Between the turning reducer of our robot and the iron head above it we need a hub, which also carries the turning motor. Datum: the reducer's output face, looking up.

- Reducer output: 135 across, to be centred over 2 mm below the datum. Twelve M8 threads in three groups: three at radius 57, 17° apart, and one at radius 42. One 8 mm pin at radius 50, midway between two groups. The reducer's case stands still: it is 160 across from 4 below the datum, and its screw heads, on 178, end 16 below.
- Head: bore 166, seat facing down at +8 in a recess 198 across, twelve M6 threads on 182, one 6 mm pin at radius 91, midway between two threads.
- Motor: face at +28, pilot 110 by 3.5, four M8 on 145, flange 120 square. Its input gear, 30 across, passes down the middle and needs a 30 × 45 × 7 lip seal.

The peak torque is 1,029 N·m, and the whole arm tilts on this joint. Used grease must get out with the motor in place. 3,000 a year.

Everything here is round and coaxial, so the hub is turned from a C45 disc, 30 high. Steel takes the screw heads without washers.

A flange 196 across and 10 thick lies under the head. Twelve M6 screws go up through it, and at the peak each carries 1,029 / 0.091 / 12 = 0.94 kN by friction. Above the flange, a spigot 0.08 under size centres the head. A recess 2 deep in the underside centres the hub on the reducer.

The reducer's M8 screws sit in 14 mm counterbores on a web 14 thick. Their heads end 6 below the motor's face, so the motor's flange clears them. The middle steps from a 34 bore for the gear to 45 for the seal and 110 for the motor's pilot.

A groove 3 deep in the underside leads grease from the middle to a plugged hole at radius 63.5, at the side of the motor's 120 flange. The old grease leaves there. At radius 63 the M6 plug would have no gap to the flange: 63 - 3 = 60, which is half of 120. At 63.5 it has 0.5. The groove ends 2 beyond the hole's centre, at 65.5, which leaves a sealing face 2 wide inside the recess's wall at 67.5.

The model, in build123d:

```python
"""Motor hub. z counts from the robot's floor: the reducer's output face, the brief's datum, is at z = 190."""

import math
from collections import namedtuple
from build123d import *

LEAD_IN = 0.5
SLIP = 0.04
CLEAR = {3: 3.4, 4: 4.5, 5: 5.5, 6: 6.6, 8: 9, 10: 11, 16: 18}


def polar(r, angle, at=(0, 0)):
    return at[0] + r * math.cos(math.radians(angle)), at[1] + r * math.sin(math.radians(angle))


def circle_of(count, pcd, first=0, at=(0, 0)):
    return [polar(pcd / 2, first + 360 * k / count, at) for k in range(count)]


def spot(axis, level, at=(0, 0)):
    """The point at that level along an axis; at gives its other two coordinates, in the order x, y, z."""
    k = "XYZ".index(axis[-1])
    return Vector(*at[:k], level, *at[k:])


def way(side):
    return spot(side, -1 if side[0] == "-" else 1)


def facing(side, level, at=(0, 0), spin=0):
    """The place of a round piece whose own z points to that side."""
    return Plane(spot(side, level, at), x_dir=(0, 1, 0) if side[-1] == "X" else (1, 0, 0), z_dir=way(side)).location * Rot(0, 0, spin)


def rod(d, axis, a, b, at=(0, 0), d_end=None):
    plane = Plane(facing(("+" if b > a else "-") + axis[-1], a, at))
    return Solid.make_cone(d / 2, d_end / 2, abs(b - a), plane) if d_end else Solid.make_cylinder(d / 2, abs(b - a), plane)


def outline(points, r=0):
    face = Face(Wire.make_polygon(points))
    return face.fillet_2d(r, face.vertices()) if r else face


def oblong(u0, u1, v0, v1, r=0):
    """A rectangle with round corners, or a slot if r is half its width."""
    if r and min(u1 - u0, v1 - v0) <= 2 * r:
        a, b = Vector(u0 + r, v0 + r), Vector(u1 - r, v1 - r)
        ahead = (b - a).normalized() * r
        left = Vector(-ahead.Y, ahead.X)
        return Face(Wire([Edge.make_line(a - left, b - left), Edge.make_three_point_arc(b - left, b + ahead, b + left),
                          Edge.make_line(b + left, a + left), Edge.make_three_point_arc(a + left, a - ahead, a - left)]))
    return outline([(u0, v0), (u1, v0), (u1, v1), (u0, v1)], r)


def laid(shape, axis, level):
    return Pos(spot(axis, level)) * {"X": Plane.YZ, "Y": Plane.XZ, "Z": Plane.XY}[axis[-1]].location * shape


def prism(face, axis, a, b, draft=0, edge=0):
    """A face drawn from level a to level b, narrowing by draft, with its far edge rounded."""
    face, run = laid(face, axis, a), spot(axis, b - a)
    face = face if face.normal_at().dot(run) > 0 else -face
    solid = Solid.extrude_taper(face, run, draft) if draft else Solid.extrude(face, run)
    return solid.fillet(edge, solid.faces().sort_by(Axis((0, 0, 0), run))[-1].edges()) if edge else solid


def spun(profile):
    """A solid of revolution about z from (diameter, z) corners; a third number rounds the corner."""
    face = outline([(d / 2, z) for d, z, *_ in profile])
    for d, z, r in (corner for corner in profile if len(corner) == 3):
        face = face.fillet_2d(r, [face.vertices().sort_by_distance((d / 2, z))[0]])
    return Solid.revolve(Plane.XZ.location * face, 360, Axis.Z)


Pocket = namedtuple("Pocket", "name side box r top floor tilt", defaults=(None,))  # box is (u0, u1, v0, v1)
LeadIn = namedtuple("LeadIn", "name side at d top tilt", defaults=(None,))  # of a seat that is bored from the other side
Holes = namedtuple("Holes", "name side points d top depth kind tilt", defaults=("drill", None))  # drill, blind, flat, ream, tap, tap through


def removed(cut):
    """The solids that a machined feature takes away."""
    out = -1 if cut.side[0] == "-" else 1
    if isinstance(cut, Holes) and cut.kind == "blind":
        solids = [facing(cut.side, cut.top, at) * spun([(0, -cut.depth - 0.3 * cut.d), (cut.d, -cut.depth), (cut.d, 0), (0, 0)]) for at in cut.points]
    elif isinstance(cut, Holes):
        solids = [rod(cut.d, cut.side, cut.top, cut.top - out * cut.depth, at) for at in cut.points]
    elif isinstance(cut, LeadIn):
        solids = [rod(cut.d + 2 * LEAD_IN, cut.side, cut.top, cut.top - out * LEAD_IN, cut.at, d_end=cut.d)]
    elif isinstance(cut, Pocket):
        solids = [prism(oblong(*cut.box, cut.r), cut.side, cut.top, cut.floor)]
    else:
        deep = abs(cut.top - cut.floor)
        mouth = [(cut.d, -LEAD_IN), (cut.d + 2 * LEAD_IN, 0)] if cut.fit and not cut.sharp else [(cut.d, 0)]
        solids = [facing(cut.side, cut.top, cut.at) * spun([(0, -deep), (cut.d, -deep), *mouth, (0, 0)])]
    return [Rot(*cut.tilt).inverse() * solid for solid in solids] if cut.tilt else solids


def machine(cuts):
    """Takes the features from the part that is being built."""
    for cut in cuts:
        add(removed(cut), mode=Mode.SUBTRACT, clean=False)


Motor = namedtuple("Motor", "flange flange_t pilot pilot_h pcd screw width stator brake length encoder shaft shaft_end drum")
BIG_MOTOR = Motor(120, 10, 110, 3.5, 145, 8, 108, 85, 115, 138, 76, 19, 40, 56)
Cycloid = namedtuple("Cycloid", "output case length flange flange_from flange_to pcd screw bolts bolt dowel hub gear_length teeth")
BIG_BOLTS = [polar(r, group + off) for group in (0, 120, 240) for r, off in ((57, -17), (57, 0), (57, 17), (42, 0))]
BIG_CYCLOID = Cycloid(135, 160, 64, 196, 24, 36, 178, 8, BIG_BOLTS, 8, polar(50, 60), 30, 58, 12)
OUTPUT_DOWEL = 8
DOWEL_DEPTH = 10


def motor_holes(motor, at=(0, 0)):
    return circle_of(4, motor.pcd, 45, at)


TURN_OUTPUT = 190
RIM_UNDER = 188
TURN_MOTOR_Z = 218
HUB_D, HUB_FLANGE_D, HUB_FLANGE_TOP, HUB_SCREWS, HUB_DOWEL = 166, 196, 198, circle_of(12, 182, 15), polar(91, 0)  # motor hub
Turned = namedtuple("Turned", "outer inner cuts", defaults=((), ()))
BREAK = 0.3  # chamfer at every outside corner, as a lead-in


def chamfered(lands, inward):
    """The corners of a row of lands, with each corner that stands out broken. inward: 1 for an outside, -1 for a bore."""
    points = []
    for k, (d, a, b) in enumerate(lands):
        before, after = (k == 0 or (d - lands[k - 1][0]) * inward > 1), (k == len(lands) - 1 or (d - lands[k + 1][0]) * inward > 1)
        edge = min(BREAK, (b - a) / 3)
        points += [(d - 2 * edge * inward, a), (d, a + edge)] if before else [(d, a)]
        points += [(d, b - edge), (d - 2 * edge * inward, b)] if after else [(d, b)]
    return points


def half_section(piece):
    bore = chamfered(piece.inner, -1) if piece.inner else [(0, piece.outer[0][1]), (0, piece.outer[-1][2])]
    return outline([(d / 2, z) for d, z in chamfered(piece.outer, 1) + bore[::-1]])


HUB_BOLT_SEAT, HUB_OUTLET = 204, (0, 63.5)  # the old grease leaves beside the motor's flange, which the plug clears by 0.5
MOTOR_HUB = Turned(  # carries the head and its motor on the turning reducer
    [(HUB_FLANGE_D, RIM_UNDER, HUB_FLANGE_TOP), (HUB_D - 2 * SLIP, HUB_FLANGE_TOP, TURN_MOTOR_Z)],
    [(BIG_CYCLOID.output, RIM_UNDER, TURN_OUTPUT), (34, TURN_OUTPUT, TURN_MOTOR_Z - 13), (45, TURN_MOTOR_Z - 13, TURN_MOTOR_Z - 4), (BIG_MOTOR.pilot, TURN_MOTOR_Z - 4, TURN_MOTOR_Z)],
    [Holes("counterbores", "+Z", BIG_BOLTS, 14, TURN_MOTOR_Z, TURN_MOTOR_Z - HUB_BOLT_SEAT, "flat"),
     Holes("reducer screws", "+Z", BIG_BOLTS, CLEAR[8], HUB_BOLT_SEAT, HUB_BOLT_SEAT - TURN_OUTPUT),
     Holes("motor screws", "+Z", motor_holes(BIG_MOTOR), 8, TURN_MOTOR_Z, 16, "tap"),
     Holes("grease outlet", "+Z", [HUB_OUTLET], 5, TURN_MOTOR_Z, TURN_MOTOR_Z - TURN_OUTPUT - 3),
     Holes("grease plug", "+Z", [HUB_OUTLET], 6, TURN_MOTOR_Z, 10, "tap"),
     Pocket("grease groove", "-Z", (-4, 4, 8, HUB_OUTLET[1] + 2), 4, TURN_OUTPUT, TURN_OUTPUT + 3),  # leaves a sealing face 2 wide
     Holes("reducer dowel", "-Z", [BIG_CYCLOID.dowel], OUTPUT_DOWEL, TURN_OUTPUT, DOWEL_DEPTH, "ream"),
     Holes("head dowel", "-Z", [HUB_DOWEL], 6, RIM_UNDER, HUB_FLANGE_TOP - RIM_UNDER, "ream"),
     Holes("head screws", "+Z", HUB_SCREWS, CLEAR[6], HUB_FLANGE_TOP, HUB_FLANGE_TOP - RIM_UNDER)])
piece = MOTOR_HUB
hollows = None

with BuildPart() as part:
    with BuildSketch(Plane.XZ):
        add(half_section(piece))
    revolve(axis=Axis.Z)
    if hollows:
        add(hollows, mode=Mode.SUBTRACT)
    machine(piece.cuts)

result = part.part
```
